This pin is the hinge between a hydraulic jack's fork and the cross of its universal joint. It must run without play, because the load reverses all day.

Datum: the fork's middle, along the pin.
- The fork's eyes run from 38 to 65 mm on each side. The plus eye is bored 52 mm, the minus eye 62 mm.
- Two taper roller bearings with 50 mm bores sit between the eyes, from 6 to 26 mm on each side.
- Spacers with 50 mm bores fill the gaps. A sleeve of the same bore passes through the minus eye and ends at −67 mm.
- A self-locking KM10 locknut, M50 × 1.5 and 11 mm wide, seats on that sleeve. It needs no tab washer, and so no slot in the thread.

The jack pushes with 81 kN and pulls with 41 kN. The pin must be held from turning while the nut is tightened. Beyond the plus eye there is room to 85 mm. We make 144 a year.

One nut has to clamp the whole stack: plus eye, spacers, both bearing cones and sleeve. So the pin is a bolt with bearing seats on its shank. Its head pulls on the plus eye's outer face at 65 mm, and the thread takes the KM10 beyond the sleeve.

The shank is 50 mm for the bearings. Under the head it steps up to 51.97 mm, a close fit in the 52 mm eye. The step lets the pin slide in from that side without scraping the bearing seats.

Each side carries 40.5 kN. From the eye's middle at 51.5 mm to the bearing's at 16 mm, bending is 40,500 × 35.5 / 12,270 = 117 N/mm². Heat-treated 42CrMo4 takes that in reversal with a good margin.

The head is a hexagon, 65 mm across flats and only 8 mm high, for a spanner. Seats and thread are turned in one chucking so that they run true to each other. The flats are milled, and the pin is blackened against rust.

The part in build123d (millimetres):

```python
"""Joint pin."""

from build123d import *

BEARING_BORE = 50
NUT_W = 11
CLEVIS_T = 130
CLEVIS_GAP = 76
PIN_NECK = 52
PIN_HEAD = (76, 8)
PIN_FLATS = 65
PIN_PLAY = 0.03


def turned(profile):
    """A solid about z from (diameter, z) corners."""
    with BuildPart() as part:
        with BuildSketch(Plane.XZ):
            outline([(d / 2, z) for d, z in profile])
        revolve(axis=Axis.Z)
    return part.part


def outline(corners, mode=Mode.ADD):
    area = sum(a[0] * b[1] - a[1] * b[0] for a, b in zip(corners, [*corners[1:], corners[0]]))
    return Polygon(*(corners if area > 0 else corners[::-1]), align=None, mode=mode)


PIN_END = CLEVIS_T / 2
SLEEVE_END = CLEVIS_T / 2 + 2
PIN = [(PIN_HEAD[0] - 2, PIN_END + PIN_HEAD[1]), (PIN_HEAD[0], PIN_END + PIN_HEAD[1] - 1), (PIN_HEAD[0], PIN_END), (PIN_NECK - PIN_PLAY, PIN_END), (PIN_NECK - PIN_PLAY, CLEVIS_GAP / 2 + 2.5),
       (BEARING_BORE, CLEVIS_GAP / 2 + 1.5), (BEARING_BORE, -SLEEVE_END - NUT_W - 1.5), (BEARING_BORE - 3, -SLEEVE_END - NUT_W - 3)]

with BuildPart() as part:
    add(turned([(0, PIN[0][1]), *PIN, (0, PIN[-1][1])]))
    with BuildSketch(Plane.XY.offset(PIN_END)):  # a spanner holds the head while the nut is tightened
        Circle(PIN_HEAD[0])
        RegularPolygon(PIN_FLATS / 2, 6, major_radius=False, mode=Mode.SUBTRACT)
    extrude(amount=PIN_HEAD[1], mode=Mode.SUBTRACT)

result = part.part
```
